- Disc at the inner end of a tape drum. It guides the roll's edge, rubs on a felt brake and lets a switch count the drum's turning, so the instrument knows how much tape is left.
- Datum: axle axis, and the brake's rubbing face.
- Roll: 140 across when full, 76.2 at its core.
- Drum: 75.8 across, bears on the other face; three M4 threads on a 62 circle.
- Axle 12 across; the drum does the centring.
- Felt: 50 across, 4 thick, fixed to the plate behind.
- Inductive switch, 8 across, at radius 58, its face 1 mm from the rubbing face; range 2 mm on all metals, aluminium included. It should give a pulse at least every 30 mm of tape.
- Light axial load, about 14 N. 150 a year.

An inductive switch needs metal with gaps in it, so the disc itself becomes the counting wheel. Sixteen holes pass the switch each turn. On a full roll that is 140π / 16 = 27.5 mm of tape a pulse, and near the core about 15 mm.

The holes are 14 mm across, wider than the switch, with webs of about 8.6 mm between them, so both states read clearly. They begin at radius 51, well outside the felt.

The disc is 146 mm across, 3 mm beyond a full roll all round. It is laser-cut from 6 mm 5052 aluminium and anodised, which gives the felt a hard face. The 14 mm centre hole stays clear of the axle.

The screw holes on the 62 mm circle lie outside the felt. M4 button heads, 2.2 mm high, then run free in the 4 mm gap that the felt keeps.

CAD program (build123d, mm):

```python
"""Supply flange. The origin is on the axle's axis, in the face that meets the drum; the felt rubs on the face at z = -6."""

from math import radians, tan
from build123d import *

X = Vector(1, 0, 0)
Z = Vector(0, 0, 1)
DOWN = (Align.CENTER, Align.CENTER, Align.MAX)
CUT = Mode.SUBTRACT
SIDE_X = 126
ROLL_Y = 420
ROLL_Z = 275
AXLE_D = 12
DISC_D, DISC_T, FELT_T, COUNT_R = 146, 6, 4, 58
CAP, BUTTON, FLAT, GRUB, TAPPING = "ISO4762", "ISO7380", "ISO10642", "ISO4026", "TAPPING"
PITCH = {3: 0.5, 4: 0.7, 5: 0.8, 6: 1, 8: 1.25}
CLEARANCE = {2.2: 2.9, 2.9: 3.2, 3: 3.4, 4: 4.5, 5: 5.5, 6: 6.6}
CAP_HEAD = {3: 5.5, 4: 7, 5: 8.5, 6: 10}


def at(point, up=Z, across=None):
    return Location(Plane(origin=point, x_dir=across, z_dir=up))


def ring(radius, count, start=45):
    return [Rot(0, 0, start + k * 360 / count) * Pos(radius, 0) for k in range(count)]


def within(origin, places):
    return [origin.inverse() * place for place in places]


def bore(places, d, depth):
    with Locations(*places):
        Cylinder(d / 2, depth, align=DOWN, mode=CUT)


def drill(places, d, depth):
    bore(places, d, depth)
    with Locations(*[place * Pos(0, 0, -depth) for place in places]):
        Cone(0, d / 2, d / 2 / tan(radians(59)), align=DOWN, mode=CUT)


def tap(places, m, depth):
    """A blind thread, with the tap drill's hole and point below it."""
    bore(places, m, depth)
    drill(places, m - PITCH[m], depth + 3 * PITCH[m])


class Screws:
    """Like screws. Places are where the heads bear, grip is what they pass before their thread, sunk the depth of the counterbore."""
    every = {}

    def __init__(self, name, kind, m, length, grip, places, sunk=0):
        self.name, self.kind, self.m, self.length, self.grip, self.places, self.sunk = name, kind, m, length, grip, places, sunk
        self.bought = f"{kind} {'' if kind == TAPPING else 'M'}{m}x{length}"
        self.names = [f"{name}-{k + 1}" for k in range(len(places))]
        self.every[name] = self

    def seats(self, more=0):
        return [place * Pos(0, 0, -self.grip - more) for place in self.places]

    def clear(self, origin):
        places = within(origin, self.places)
        bore(places, CLEARANCE[self.m], self.grip)
        if self.kind == FLAT:
            top = 1.12 * self.m + self.sunk
            with Locations(*[place * Pos(0, 0, self.sunk) for place in places]):
                Cone(0, top, top, align=DOWN, mode=CUT)
        elif self.sunk:
            bore([place * Pos(0, 0, self.sunk) for place in places], CAP_HEAD[self.m] + 1, self.sunk)

    def thread(self, origin, through=None):
        places, depth = within(origin, self.seats()), self.length - self.grip + 1.5
        if self.kind == TAPPING:
            bore(places, 0.8 * self.m, depth)
        elif through:
            bore(places, self.m, through)
        else:
            tap(places, self.m, depth)

    def copies(self):
        screw = make_screw(self.kind, self.m, self.length)
        return [place * screw for place in self.places]


SUPPLY_AT = at((SIDE_X, ROLL_Y, ROLL_Z), -X, Z)
DRUM_AT = SUPPLY_AT * Pos(0, 0, FELT_T + DISC_T)
DISC_SCREWS = Screws("Disc screw", BUTTON, 4, 16, DISC_T, [DRUM_AT * hole * Pos(0, 0, -DISC_T) * Rot(180, 0, 0) for hole in ring(31, 3, 0)])


def socket(across_flats, top, depth):
    with BuildPart() as p:
        with BuildSketch(Plane.XY.offset(top)):
            RegularPolygon(across_flats / 2, 6, major_radius=False)
        extrude(amount=-depth)
    return p.part


def make_screw(kind, m, length):
    head = {CAP: [(CAP_HEAD.get(m, 0) / 2, 0), (CAP_HEAD.get(m, 0) / 2, m)], GRUB: [], FLAT: [(1.12 * m, 0)],
            BUTTON: [(0.95 * m, 0), (0.87 * m, 0.22 * m), (0.4 * m, 0.55 * m)], TAPPING: [(0.95 * m, 0), (0.95 * m, 0.48 * m), (0.6 * m, 0.83 * m)]}[kind]
    top = head[-1][1] if head else 0
    with BuildPart() as p:
        with BuildSketch(Plane.XZ):
            Polygon((0, -length), (0.38 * m, -length), (m / 2, 0.12 * m - length), (m / 2, -0.62 * m * (kind == FLAT)), *head, (0, top), align=None)
        revolve(axis=Axis.Z)
        add(socket(m * (0.78 if kind == CAP else 0.55), top, 0.4 * m), mode=CUT)
    return p.part


with BuildPart() as p:
    with BuildSketch():
        Circle(DISC_D / 2)
        Circle(AXLE_D / 2 + 1, mode=CUT)
        with PolarLocations(COUNT_R, 16):
            Circle(7, mode=CUT)  # an inductive switch counts these to gauge the tape that is left
    extrude(amount=-DISC_T)
    DISC_SCREWS.clear(DRUM_AT)

result = p.part
```
